Six wires meet under a mug, in the middle of a wire basket's floor, and something has to join them. Design that piece.

Datum: the centre of the floor. The wires are 4 mm thick and lie in one plane, pointing at the datum; each stops 10 mm short of it. Four are at 90°, 150°, 210° and 270°, and two at 17° either side of 0°. The piece goes against their undersides and is welded to each. The mug stands on the wires, so nothing may rise above them.

A mug put down hard gives 50 N. Drips must not collect in a hollow, and fingers reach underneath. The basket is used indoors and coated after welding. One per basket, 10,000 a year.

A plain round disc is enough: DC01 steel, 40 mm across and 2 mm thick, blanked from strip in one stroke.

The wires stop 10 mm from the centre, so a 20 mm radius gives each of them 10 mm of overlap for its resistance weld. Being round, the disc suits all six directions and can go into the welding fixture at any angle. At 2 mm it is half the wire's thickness.

It lies wholly below the wires, so the mug never touches it. It is flat, so it has no hollow to hold drips, and it has no corners to catch a finger. Blanking does leave a sharp burr round one face, so the discs are tumbled smooth before welding. There are no holes: the welding fixture centres it, the wires set its height and the welds hold it.

The part in OpenSCAD (millimetres):

```openscad
// Basket disc. The origin is the centre of its underside, 4 mm below the datum, which lies at mid-thickness of the wires; +Z is up.

$fn = 96;

STRIP_T = 2;
DISC_D = 40;

cylinder(h = STRIP_T, d = DISC_D);
```
